Cables rise through the middle of a robot's waist gear, whose hollow shaft spins at up to 3,540 rpm. Something must stand between the two.

Start from the guard's seat on top of the aluminium hub above the gear, depths counted downward. The hub has a Ø25 bore, 10 mm long, with a 0.5 mm chamfer at its lower end. Below it the gear's bore is Ø27 down to 82 mm, where the spinning shaft ends. The hub turns with the upper robot, ±170°. On its top face there is a ring of screw heads, and inside it a flat Ø32 seat for the guard, milled 1 mm into the casting.

The bundle is about 13 mm thick and twists as the waist turns, so leave it at least 20 mm. The guard is fitted from above, mustn't work loose, and must stay clear of the shaft. Some gear grease may reach it. One per robot, 1,500 robots a year.

The guard has to be thin, smooth to cables and harmless if it ever touches the shaft. Acetal suits all three, and turning it from tube needs no mould.

It is fixed to the hub, so it moves with the upper end of the cables. Below the seat its outside diameter is 24.9 mm, which leaves about 1 mm all round to the spinning bore. The inside is 22 mm. At 88 mm length it ends 6 mm beyond the shaft, so the cables can't touch the shaft's edge.

A 28 mm collar rests on the hub's milled seat, inside the ring of screw heads. In the hub's bore the sleeve is 0.08 mm oversize, and just below it a barb 0.3 mm high snaps out behind the metal. The chamfer at the bore's lower end stops the barb after 0.4 mm of lift. The top mouth has a 1.2 mm chamfer where the cables bend away.

The model, in CadQuery:

```python
"""J1 cable sleeve."""

import cadquery as cq

SLEEVE = {"J1": (25, 22, 88, 10), "J4": (18, 16, 72, 6)}  # outside, bore, length, and length of the seat
SLEEVE_COLLAR, SLEEVE_GRIP, SLEEVE_BARB = (1.5, 1.5), 0.08, 0.3


def nose(d, z, way, size):
    """A shaft's chamfered end at z; the shaft goes on along way."""
    return [(d - 2 * size, z), (d, z + way * size)][::way]


def mouth(d, z, way, size):
    return [(d + 2 * size, z), (d, z + way * size)][::way]


def cable_sleeve(joint):
    """It is tight in its seat, and a barb snaps out behind it."""
    (d, bore, length, held), (lip, t) = SLEEVE[joint], SLEEVE_COLLAR
    shank, barb, tight, catch = d - 0.1, d + 2 * SLEEVE_BARB, d + SLEEVE_GRIP, -held - 0.2
    outside = [
        *nose(shank, -length, 1, 0.2),
        (shank, catch - 3),
        (barb, catch - 1),
        (barb, catch),
        (tight, catch),
        (tight, 0),
        (d + 2 * lip, 0),
        (d + 2 * lip, t),
    ]
    inside = [*mouth(bore, -length, 1, 0.3), *mouth(bore, t, -1, 1.2)]
    return (
        cq.Workplane("XZ")
        .polyline([(d / 2, z) for d, z in outside + inside[::-1]])
        .close()
        .revolve(360, (0, 0), (0, 1))
    )


joint = "J1"
result = cable_sleeve(joint)
```
